- Covers the sloping open top of an upright frame post on a tiller, so that rain stays out and no sharp edge is left.
- The post is 50 mm square mild steel tube. Its top is cut at 44 degrees from the vertical and falls toward the front; the cut face is 72 mm long and 50 mm wide.
- A moving head passes in front, at least 150 mm from the cut face.
- Nothing rests on it in work, but someone may lean on it anywhere with 500 N.
- Outdoors, in rain and mud.
- Two per machine, 40 a year.

A piece of 50 mm square tube, laid along the slope, covers the cut from side to side and gives a straight weld all round. The wall is 1.2 mm, as the part carries little.

It is 190 mm long and reaches 10 mm past the cut's upper edge and about 107 mm past the lower one. Only the cover over the cut is needed; the longer lower end is a free choice. Leaning on that end with 500 N makes 54 N·m, or about 14 MPa in the tube.

Both ends are sawn square, so stock plugs close them. It takes up 50 of the 150 mm in front of the post.

The model, in FreeCAD:

```python
"""Saddle."""

import FreeCAD as App
import Part
from FreeCAD import Vector

POST = 50
WALL = 1.2
LENGTH = 190  # along Z


def rounded_bar(w, h, r, length):
    """A bar standing on XY, centred on Z, with its long edges rounded."""
    bar = Part.makeBox(w, h, length, Vector(-w / 2, -h / 2, 0))
    return bar.makeFillet(r, [e for e in bar.Edges if e.BoundBox.ZLength > length / 2])


outer = rounded_bar(POST, POST, 2 * WALL, LENGTH)
inner = rounded_bar(POST - 2 * WALL, POST - 2 * WALL, WALL, LENGTH)

result = outer.cut(inner)
Part.show(result)
```
